Behind the user of a standing wheelchair, pairs of plastic back shells hang on cross members fixed to the front of a 20 mm wide spine. A cross member meets one M5 screw on the spine's centre line and M4 threads in the shells at 52 and 98 mm to either side; padding starts 6 mm ahead of the spine's front, so nothing may stand proud of that. The user's back pushes each shell rearward with up to 250 N, all of which may land on a single member, and 150 members a year are wanted.

With only 6 mm of depth, this has to be a flat bar. I saw it from 30 × 6 mm 7075-T6, 212 mm long, and drill it in a jig.

The shells pull on the screws, and the bar bends over the edges of the spine. The load acts about midway between the two screws of a side, 65 mm out from the spine: 250 × 65 = 16.3 N m. The weakest section is the middle, where the M5 countersink leaves about 19 mm of width. There the stress is 16,300 / 113 mm³ = 144 MPa, roughly a third of this alloy's yield.

All five holes are countersunk from the front, so the screw heads stay below the padding. The bar reaches 8 mm past the outer screws.

The model, in CadQuery:

```python
"""Rib: the cross member, lying on its back. x runs across the spine from its centre line; z = 0 rests on the spine's front, and z runs forward."""

import cadquery as cq

CLEARANCE = {3: 3.4, 4: 4.5, 5: 5.5, 6: 6.6, 8: 9}
SUNK_HEAD = 2.24  # ISO 10642 head, in screw diameters

BAR_H, BAR_T = 30, 6  # the flat bar's height along the spine, and its thickness
RIB_L = 212
RIB_SCREWS = (52, 98)

result = (
    cq.Workplane("XY")
    .box(RIB_L, BAR_H, BAR_T, centered=(True, True, False))
    .faces(">Z")
    .workplane(origin=(0, 0, BAR_T))
    .cskHole(CLEARANCE[5], SUNK_HEAD * 5, 90)
    .faces(">Z")
    .workplane(origin=(0, 0, BAR_T))
    .pushPoints([(side * u, 0) for u in RIB_SCREWS for side in (1, -1)])
    .cskHole(CLEARANCE[4], SUNK_HEAD * 4, 90)
)
```
